- Holds two live upright aluminium bars in an outdoor 400 A cabinet, at five heights 114.3 mm apart.
- Bars: 40 mm wide, 10 mm thick, edges rounded to 4 mm. Their centres lie 60 mm either side of the column's middle and 50 mm in front of the steel back. On the bench, parts can be slid over their ends.
- A 220 kA peak pushes the bars apart sideways with 81 kN/m, so 9.2 kN a bar at each support. Near the ends of the current loop it may reach an estimated 17 kN.
- Earthed side walls stand 94 mm either side of the middle. Keep 12.7 mm between bars and earthed metal, screws included.
- At the lowest place a 5 mm thick neutral bar lies on the back. Its top edge is 1.5 mm below the support's mid-height.
- The back is 1.5 mm sheet, reached from the front only.
- Yearly need: 15,000.

With 9.2 kN acting 50 mm above a 1.5 mm back, a stand-off under each bar would put 460 N m on its foot and tear it out. I join both bars with one yoke instead. It has two shut eyes, so the force becomes a straight pull inside the part and stays off the screws.

It is compression moulded in SMC, lying flat, so that the glass runs round the eyes. The eyes have 0.2 mm play on each side.

The yoke is 185 x 32 mm and 28 mm thick. A 68 x 11 mm window in its middle leaves strips of 10.5 mm, close to the 10.8 mm beside the eyes, instead of one thick lump. Less a screw hole, the section there is 21 x 22.5 mm: 17,000 / 472 = 36 MPa.

Two legs reach the back, 21 mm either side of the middle, which leaves 16.5 mm from screw to bar. They fill only the upper half of the thickness, and so clear the neutral bar.

The model, in CadQuery:

```python
"""Riser support."""

import cadquery as cq

SIDES = (-1, 1)
CLEAR = {4: 4.5, 5: 5.5, 6: 6.6, 8: 9, 10: 10.5}
RIB_DRAFT = 0.5
CELL_R = 1
FIT = 0.2
RISER_W = 40
RISER_T = 10
RISER_R = 4
RISER_AT = 60
RISER_STAND = 45
YOKE_L = 185
YOKE_H = 32
YOKE_T = 28
YOKE_R = 12
YOKE_WINDOW = (68, 11)
YOKE_LEG_AT, YOKE_LEG, YOKE_SOLE = 21, 11, RISER_STAND + RISER_T / 2
YOKE_SCREWS = [(i * YOKE_LEG_AT, YOKE_T / 4) for i in SIDES]


def tapered(sketch, height, draft):
    """A moulded form on the XY plane: it narrows upwards, or widens with a negative draft."""
    return cq.Workplane("XY").placeSketch(sketch).extrude(height, taper=draft)


def yoke_moulding():
    """A yoke, slid on both risers: its shut eyes take the force that parts them as a straight pull, which stays off the screws. Z runs up along the risers, Y to the back; the origin lies midway between the risers' centres, 50 mm in front of the back, at the yoke's mid-height."""
    yoke = cq.Sketch().rect(YOKE_L, YOKE_H).vertices().fillet(YOKE_R)
    window = cq.Sketch().rect(*YOKE_WINDOW).vertices().fillet(RISER_R)
    eyes = (
        cq.Sketch()
        .push([(i * RISER_AT, 0) for i in SIDES])
        .rect(RISER_W + 2 * FIT, RISER_T + 2 * FIT)
        .reset()
        .vertices()
        .fillet(RISER_R + FIT)
    )

    outline = [(-YOKE_L / 2, -YOKE_H / 2), (YOKE_L / 2, -YOKE_H / 2), (YOKE_L / 2, YOKE_H / 2)]
    for x in (YOKE_LEG_AT, -YOKE_LEG_AT):
        outline += [
            (x + YOKE_LEG / 2, YOKE_H / 2),
            (x + YOKE_LEG / 2, YOKE_SOLE),
            (x - YOKE_LEG / 2, YOKE_SOLE),
            (x - YOKE_LEG / 2, YOKE_H / 2),
        ]
    outline += [(-YOKE_L / 2, YOKE_H / 2), outline[0]]
    legged = (
        cq.Sketch()
        .polygon(outline)
        .vertices("<X or >X")
        .fillet(YOKE_R)
        .reset()
        .vertices(cq.selectors.BoxSelector((-RISER_AT, YOKE_H / 2 - 1, -1), (RISER_AT, YOKE_SOLE + 1, 1)))
        .fillet(CELL_R)
    )

    half = YOKE_T / 2
    openings = tapered(window, half, -RIB_DRAFT).union(tapered(eyes, half, -RIB_DRAFT))
    upper = tapered(legged, half, RIB_DRAFT).cut(openings)
    lower = tapered(yoke, half, RIB_DRAFT).cut(openings).mirror("XY")
    return upper.union(lower)


screws = (
    cq.Workplane("XZ", origin=(0, YOKE_SOLE, 0))
    .pushPoints(YOKE_SCREWS)
    .circle(CLEAR[5] / 2)
    .extrude(YOKE_SOLE + YOKE_H / 2)
)

result = yoke_moulding().cut(screws)
```
